Needed: 150,000 a year of the bolt that holds the pivot of a clutch release lever, three to a clutch. Heights are from the pivot axis. Above, a nut with 12 mm of M10 x 1 thread, from 15.2 to 27.2 mm, hangs the bolt from the clutch housing; it is turned to set the lever's height and then staked. The pivot is a hard 8 mm pin that presses down with up to 6.3 kN. It turns 22° with its lever and must roll, not rub. The lever straddles the bolt with a 10.5 mm slot. Below, the clutch's pressure plate slides up and down. Its back moves between 19.5 and 14.6 mm under the axis, and it has an 8.5 mm hole whose bottom comes up to 24.3 mm. The bolt's lower end must stay in that hole as a guide.

The load is tension from the pin up to the nut, with a plain guide below, so one cold-forged bar does it all. I take 23MnB4, quenched and tempered.

The eye starts as a 16 mm ball, trimmed to two flats 10 mm apart so that it enters the lever's slot. Its hole is 8.25 mm, lengthened sideways by a 1.5 mm flat. A 4 mm radius rolling through 22° needs about that length. The two sides of the eye keep about 51 mm², so 6.3 kN pulls them at 123 MPa.

The stem is 9.35 mm, the blank size from which M10 x 1 is rolled. The thread is 18 mm long and leaves a few millimetres of setting either way. The lower end is 7.8 mm thick and reaches 24 mm below the axis. That keeps at least 4.4 mm in the plate's hole and stops short of its bottom. Radii of 2 mm join the eye to both shanks.

The part in FreeCAD (millimetres):

```python
"""Eyebolt."""

import math

import FreeCAD as App
import Part
from FreeCAD import Vector

PIN_CHAMFER = 0.5
THREAD_D = 10
THREAD_L = 18
EYEBOLT_TOP = 30.5
TIP_CHAMFER = 1
STEM_D, PILOT_D, PILOT_END, NECK_R = 9.35, 7.8, -24, 2
EYE_D, EYE_T, EYE_HOLE_D, EYE_FLAT = 16, 10, 8.25, 1.5  # the pin rolls inward on the flat, 0.7 in a release


def eye_outline():
    """Three arcs in (r, z), from the pilot round the eye's ball to the stem."""
    ball_r = EYE_D / 2
    reach = ball_r + NECK_R
    lower, upper = (math.acos((d / 2 + NECK_R) / reach) for d in (PILOT_D, STEM_D))
    under_z, over_z = -reach * math.sin(lower), reach * math.sin(upper)
    ball_start = Vector(ball_r * math.cos(lower), 0, -ball_r * math.sin(lower))
    ball_end = Vector(ball_r * math.cos(upper), 0, ball_r * math.sin(upper))
    return [
        Part.Arc(
            Vector(PILOT_D / 2, 0, under_z),
            Vector(PILOT_D / 2 + NECK_R * (1 - math.cos(lower / 2)), 0, under_z + NECK_R * math.sin(lower / 2)),
            ball_start,
        ).toShape(),
        Part.Arc(ball_start, Vector(ball_r, 0, 0), ball_end).toShape(),
        Part.Arc(
            ball_end,
            Vector(STEM_D / 2 + NECK_R * (1 - math.cos(upper / 2)), 0, over_z - NECK_R * math.sin(upper / 2)),
            Vector(STEM_D / 2, 0, over_z),
        ).toShape(),
    ]


thread_from = EYEBOLT_TOP - THREAD_L
arcs = eye_outline()
lines = Part.makePolygon([
    arcs[-1].Vertexes[-1].Point,
    Vector(STEM_D / 2, 0, thread_from),
    Vector(THREAD_D / 2, 0, thread_from),
    Vector(THREAD_D / 2, 0, EYEBOLT_TOP - TIP_CHAMFER),
    Vector(THREAD_D / 2 - TIP_CHAMFER, 0, EYEBOLT_TOP),
    Vector(0, 0, EYEBOLT_TOP),
    Vector(0, 0, PILOT_END),
    Vector(PILOT_D / 2 - PIN_CHAMFER, 0, PILOT_END),
    Vector(PILOT_D / 2, 0, PILOT_END + PIN_CHAMFER),
    arcs[0].Vertexes[0].Point,
])
profile = Part.Face(Part.Wire(arcs + lines.Edges))
eyebolt = profile.revolve(Vector(0, 0, 0), Vector(0, 0, 1), 360)

cheek_w = EYE_D + 2
cheeks = [
    Part.makeBox(cheek_w, EYE_T, cheek_w, Vector(-cheek_w / 2, y - EYE_T / 2, -cheek_w / 2))
    for y in (EYE_T, -EYE_T)
]

x, r = EYE_FLAT / 2, EYE_HOLE_D / 2
slot = Part.Wire([
    Part.LineSegment(Vector(-x, -EYE_T, -r), Vector(x, -EYE_T, -r)).toShape(),
    Part.Arc(Vector(x, -EYE_T, -r), Vector(x + r, -EYE_T, 0), Vector(x, -EYE_T, r)).toShape(),
    Part.LineSegment(Vector(x, -EYE_T, r), Vector(-x, -EYE_T, r)).toShape(),
    Part.Arc(Vector(-x, -EYE_T, r), Vector(-x - r, -EYE_T, 0), Vector(-x, -EYE_T, -r)).toShape(),
])
eye_hole = Part.Face(slot).extrude(Vector(0, 2 * EYE_T, 0))

result = eyebolt.cut(cheeks).cut(eye_hole).removeSplitter()
Part.show(result)
```
